Design the rear one of two hinged bars that grip copper tube for flaring. Lengths run from the 3/4 inch die towards the hinge; depths are from the top face. The bars meet on a midplane, and a yoke allows each 16 mm of width and 16.3 mm of height, and more height within 12 mm of the midplane.

Half-dies match the front bar's at 0, 26, 48.5, 67, 82 and 95.5 mm, for 19.05, 15.88, 12.7, 9.52, 7.94 and 6.35 mm tube, with 90° countersinks 27, 23.5, 20, 16, 13 and 10 mm across. The hinge ring, 21.2 mm outside, 12.2 inside and 5.5 high, is centred on the midplane at 131 mm and stays fixed in this bar; the bars open 12°. A 4.95 mm locating pin enters at -18.5 mm, 8 mm deep. A stop pin with a 4.08 mm shank enters from below at 157.5 mm, 11.5 mm from the midplane. Clamping is 11.5 kN, feed thrust 1,400 N. Yearly need: 4,000.

The dies must stay in line, yet the hinge ring has to be fixed in the bar. 42CrMo4, hardened and tempered before milling, suits both: nothing is quenched afterwards, and the metal can still be staked.

The inner face stands 0.1 mm short of the midplane. With the same on the other bar, the tube is squeezed by 0.2 mm before the faces meet and take the remaining clamp force. Three grooves 0.2 mm deep grip the tube in each die.

The ring lies in a groove 7 mm deep, 1.5 mm below the surface. Two punch marks drive the groove's edge over it. Beyond the hinge the inner face is cut back by 12°, so that the bars can rock open.

The locating hole is 5.2 mm, a clearance fit, and is drilled in a jig. The stop pin's hole is 4 mm, for a press fit. At the largest countersink 2.5 mm of width remains, less the 1 mm edge chamfer.

CAD program (FreeCAD, mm):

```python
"""Rear bar. x runs from the 3/4 inch die away from the hinge, so the brief's lengths change sign; z = 0 is the top face."""

from math import radians, tan
import FreeCAD as App
import Part
from FreeCAD import Vector

BAR_W, BAR_H, BAR_TAIL, BAR_END = 16, 16, -161.5, 23
BAR_GAP = 0.1  # a side, with the dies round: the faces meet beside every die once its tube is squeezed by 0.2
BAR_CHAMFER, BAR_CORNER, BAR_NOSE = 1, 2.5, 1.5
MID_Z = -BAR_H / 2
DIES = [(6.35, 10, -95.5), (7.94, 13, -82), (9.52, 16, -67), (12.7, 20, -48.5), (15.88, 23.5, -26), (19.05, 27, 0)]
GRIP_W, GRIP_DEPTH, GRIP_Z = 1, 0.2, (-7, -9.5, -12)  # grooves that bite the tube
HINGE_X = -131
TAIL_ANGLE = 12
GROOVE_OD = 21.7
GROOVE_ID = 12
GROOVE_DEPTH = 7
STAKE_D, STAKE_R, STAKE_SLOPE, SWELL_D, SWELL_H = 4, 12.5, 15, 6, 0.3  # sloping punch marks, and the rim that each throws up
STAKE_DEPTH, LIP_R, LIP_T = 1, 12, 0.5  # at the groove's edge
STOP_X, STOP_Y, STOP_D = -157.5, 11.5, 4
LOCATOR_X = 18.5
LOCATOR_HOLE = 5.2


def stake_places(radius, depth=0):
    """Two places beside the hinge's groove, each with its x pointing away from the hinge."""
    return [
        App.Placement(Vector(HINGE_X, 0, -depth), App.Rotation(Vector(0, 0, 1), a))
        * App.Placement(Vector(radius, 0, 0), App.Rotation())
        for a in (45, 135)
    ]


# the bar's corners in plan, anticlockwise
tail = BAR_GAP + (HINGE_X - BAR_TAIL) * tan(radians(TAIL_ANGLE))
corners = [(BAR_END - BAR_NOSE, BAR_GAP), (BAR_END, BAR_GAP + BAR_NOSE), (BAR_END, BAR_W), (BAR_TAIL, BAR_W),
           (BAR_TAIL, tail), (HINGE_X, BAR_GAP)]

outline = Part.makePolygon([Vector(x, y, -BAR_H) for x, y in corners + corners[:1]])
bar = Part.Face(outline).extrude(Vector(0, 0, BAR_H))
upright = [e for e in bar.Edges if abs(e.CenterOfMass.z - MID_Z) < 1 and e.CenterOfMass.y > BAR_CORNER]
bar = bar.makeFillet(BAR_CORNER, upright)
rims = [e for e in bar.Edges if abs(e.CenterOfMass.z - MID_Z) > 1 and e.CenterOfMass.y > 2 * BAR_GAP]
bar = bar.makeChamfer(BAR_CHAMFER, rims)

for tube, sink, x in DIES:
    bar = bar.cut(Part.makeCylinder(tube / 2, BAR_H, Vector(x, 0, -BAR_H)))
    bar = bar.cut(Part.makeCone(0, sink / 2, sink / 2, Vector(x, 0, -sink / 2)))
    for z in GRIP_Z:
        bar = bar.cut(Part.makeCylinder(tube / 2 + GRIP_DEPTH, GRIP_W, Vector(x, 0, z - GRIP_W)))

for place in stake_places(STAKE_R):
    swell = Part.makeCylinder(SWELL_D / 2, SWELL_H)
    swell.Placement = place
    bar = bar.fuse(swell)

groove_base = Vector(HINGE_X, 0, -GROOVE_DEPTH)
groove = Part.makeCylinder(GROOVE_OD / 2, 2 * GROOVE_DEPTH, groove_base)
groove = groove.cut(Part.makeCylinder(GROOVE_ID / 2, 2 * GROOVE_DEPTH, groove_base))
bar = bar.cut(groove)

# the punch drives the groove's edge down and in, as a lip over the hinge ring
slope = App.Placement(Vector(0, 0, 0), App.Rotation(Vector(0, 1, 0), -STAKE_SLOPE))
for place in stake_places(GROOVE_OD / 2, STAKE_DEPTH):
    punch = Part.makeCylinder(STAKE_D / 2, STAKE_D, Vector(STAKE_R - GROOVE_OD / 2, 0, 0))
    punch.Placement = place * slope
    bar = bar.cut(punch)
for place in stake_places(LIP_R, STAKE_DEPTH):
    lip = Part.makeCylinder(STAKE_D / 2, LIP_T, Vector(0, 0, -LIP_T))
    lip.Placement = place
    bar = bar.fuse(lip)

bar = bar.cut(Part.makeCylinder(STOP_D / 2, BAR_H, Vector(STOP_X, STOP_Y, -BAR_H)))
bar = bar.cut(Part.makeCylinder(LOCATOR_HOLE / 2, BAR_W, Vector(LOCATOR_X, 0, MID_Z), Vector(0, 1, 0)))

result = bar.removeSplitter()
Part.show(result)
```
